Three limbs of a 50 Hz transformer core stand 350 mm apart, and this part closes the magnetic circuit over them once the coils are on. Each limb has seven packets to each side of its middle, with widths of 140, 130, 120, 105, 90, 75 and 60 mm out to 47, 59, 67, 76, 83, 87 and 90 mm. They work at 1.62 T. The window under the yoke is 635 mm high. A copper earth strap, 25 × 0.8 mm, enters from above, 120 mm left of the middle limb and 71 mm behind the core's centre plane, and reaches 67.5 mm down into this part. Clamps squeeze the yoke from front and rear; 300 a year.

Grain-oriented steel carries flux well only along its rolling direction, so the joints decide the shape. Strips are mitred at 45° at both ends, and a V in the lower edge takes the middle limb's point. The flux then changes direction at the mitre, not across the grain.

The yoke repeats the limbs' seven packets, so every sheet meets one of its own width and the flux density stays at 1.62 T. The longest edge is 840 mm.

Joints all in one line would leave a gap right through the core. They therefore shift in seven places, 3 mm apart, and each book of strips bridges the joints of the next. This also lets the yoke be laced in from above after the coils are fitted.

No sheet is cut for the earth strap. The loose sheets bow round its 0.8 mm and are clamped on it.

The model, in CadQuery:

```python
"""Upper yoke."""

import cadquery as cq

PITCH = 350
FOOT_H = 40
FOOT_PAD_T = 2
SADDLE_H = 20
STEPS = ((140, 47), (130, 59), (120, 67), (105, 76), (90, 83), (75, 87), (60, 90))
CORE_W = STEPS[0][0]
LAP_STEPS, LAP, BOOKS = 7, 3, (7, 2, 1, 1, 1, 1, 1)  # step-lap: places in a cycle, shift between two, books of strips in each packet
WINDOW = 635
LIMB_L = WINDOW + CORE_W  # between the yokes' centre lines
LOWER_YOKE_Z = FOOT_H + FOOT_PAD_T + CORE_W / 2
UPPER_YOKE_Z = LOWER_YOKE_Z + LIMB_L
STRAP_X = -120
STRAP_Y = 71
STRAP_W = 25
STRAP_T = 0.8
STRAP_DROP = 90
CLAMP_H = 100
LOWER_Z = FOOT_H + FOOT_PAD_T + SADDLE_H
UPPER_Z = LOWER_Z + 800
TOP_Z = UPPER_Z + CLAMP_H


def books():
    """The books of strips from the front of the core to its rear, as (y of the rear face, thickness, width, shift along the strip)."""
    faces = [0, *(half for _, half in STEPS)]
    rear = [(inner + (k + 1) * (outer - inner) / count, (outer - inner) / count, width)
            for inner, (width, outer), count in zip(faces, STEPS, BOOKS) for k in range(count)]
    front = [(thickness - y, thickness, width) for y, thickness, width in reversed(rear)]
    return [(*book, (k % LAP_STEPS - LAP_STEPS // 2) * LAP) for k, book in enumerate(front + rear)]


def stepped(outline):
    """A step-lapped stack of mitred strips that lie square to y; outline gives a strip's corners from half its width and its shift.
    Each book bridges the joints of the next, and the strips' tips stand out at the core's corners."""
    stack = cq.Workplane("XY")
    for y, thickness, width, shift in books():
        book = cq.Workplane("XZ", origin=(0, y, 0)).polyline(outline(width / 2, shift)).close().extrude(thickness)
        stack = stack.union(book)
    return stack


def make_lower_yoke():
    return stepped(lambda w, s: [(s - PITCH - w, -w), (s + PITCH + w, -w), (s + PITCH - w, w), (w - s, w), (0, s), (s - w, w), (s + w - PITCH, w)])


lower = make_lower_yoke()
strap = (
    cq.Workplane("XY", origin=(STRAP_X, STRAP_Y, TOP_Z - STRAP_DROP - UPPER_YOKE_Z))
    .box(STRAP_W, STRAP_T, STRAP_DROP, centered=(True, True, False))
)
yoke = lower.rotate((0, 0, 0), (1, 0, 0), 180).cut(strap)  # no sheet is cut: they bow round the earth strap

result = yoke
```
